- Keeps a sealed transformer's oil from escaping along the copper stem of its neutral bushing.
- Datum: the floor of a recess in the porcelain's top, on the stem's axis.
- The stem is smooth here and 30 mm across. It comes up through a 31 mm hole in the floor.
- The recess is 48 mm across and 6 mm deep.
- A brass cap enters from above. When tight, its rim is 2.5 mm above the floor. Inside the rim a 45° cone narrows upward, from 44 mm across to the cap's 30.5 mm bore.
- A nut forces the cap down. It must be possible to stop a later leak by tightening it again.
- Oil pressure: up to 0.35 bar.
- Temperature: -25 to 105 °C.
- One transformer needs one; 400 are built a year.

Oil could leak up the stem or across the recess's floor, so one ring has to press on both. The cap's 45° cone does this: it pushes the rubber inward and down at once.

The ring is moulded in NBR, which withstands mineral oil. Its upper outer edge has a 4.5 mm bevel at 45°, so that the cone meets a matching face. Flat die-cut sheet couldn't give that bevel.

The bore is 29 mm, 1 mm under the stem, so the ring already grips before the cap goes on. It is 40 mm outside and 10.5 mm high. That makes 5.1 cm³ of rubber in the 5.4 cm³ under the tightened cap, or 94 %. Rubber hardly compresses, so a nearly full space turns the nut's force into pressure on the stem and floor. The last 6 % lets the cap reach its place, and it can still be tightened a little further.

CAD program (FreeCAD, mm):

```python
"""Neutral stem seal."""

import FreeCAD as App
import Part
from FreeCAD import Vector

HUG = 1  # a seal on a stem is cut this much under size
STEM = 30
STEM_SEAL_W = 5.5
STEM_SEAL_H = 10.5
STEM_SEAL_BEVEL = 4.5


def ring(outside, bore, height):
    return Part.makeCylinder(outside / 2, height).cut(Part.makeCylinder(bore / 2, height))


outside = STEM - HUG + 2 * STEM_SEAL_W
seal = ring(outside, STEM - HUG, STEM_SEAL_H)
rim = [e for e in seal.Edges
       if isinstance(e.Curve, Part.Circle)
       and abs(e.Curve.Radius - outside / 2) < 1e-6
       and abs(e.Curve.Center.z - STEM_SEAL_H) < 1e-6]

result = seal.makeChamfer(STEM_SEAL_BEVEL, rim)
Part.show(result)
```
